To steady a servo motor on springy loads, its shaft needs a flywheel of at least 0.25 kg cm². The flywheel sits on a ground seat 14.025 mm in diameter, which runs 11.5 mm rearward from a 15.6 mm shoulder. A key 5 mm wide and 10 mm long lies in the seat, its top 9 mm from the axis. A fixed plate stands 12.3 mm behind the shoulder, and a fixed guard surrounds the space at a radius of 23.3 mm. The shaft reaches 5000 rpm and reverses hard, which puts up to 2.1 N m through the flywheel's fixing either way. It runs in air that may carry some moisture. The yearly need is 100,000.

The room decides the material. Filled to its limits with aluminium, it would give about 0.15 kg cm², well short of what is needed. A C45 steel ring, 45 mm across and 11.5 mm long, gives 0.098 × 7850 × 0.0115 × (0.045⁴ − 0.014⁴) = 0.36 × 10⁻⁴ kg m², or 0.36 kg cm². It clears the guard by 0.8 mm and the plate by the same.

It is turned from bar. Outside, bore and seating face are cut in one chucking, so that the ring runs true at 5000 rpm without much balancing.

The 14 mm bore is a 0.025 mm press on the seat, which takes out all play. The key backs it up against reversals: 2.1 N m is 300 N at the shaft's surface. Its keyway is broached right through, 5 mm wide and up to 9.3 mm from the axis, 0.3 mm clear of the key's top. Chamfers of 0.3 mm lead the ring on, and blackening guards it against rust.

The model, in CadQuery:

```python
"""Inertia ring."""

import cadquery as cq

KEY_W = 5
RING_L = 11.5
RING_D = 45
RING_BORE = 14
RING_CHAMFER = 0.3
RING_KEYWAY_TO = 9.3

ring = (
    cq.Workplane("XY")
    .circle(RING_D / 2)
    .circle(RING_BORE / 2)
    .extrude(RING_L)
    .edges("%CIRCLE")
    .chamfer(RING_CHAMFER)
)
keyway = cq.Workplane("XY").box(RING_KEYWAY_TO, KEY_W, RING_L, centered=(False, True, False))

result = ring.cut(keyway)
```
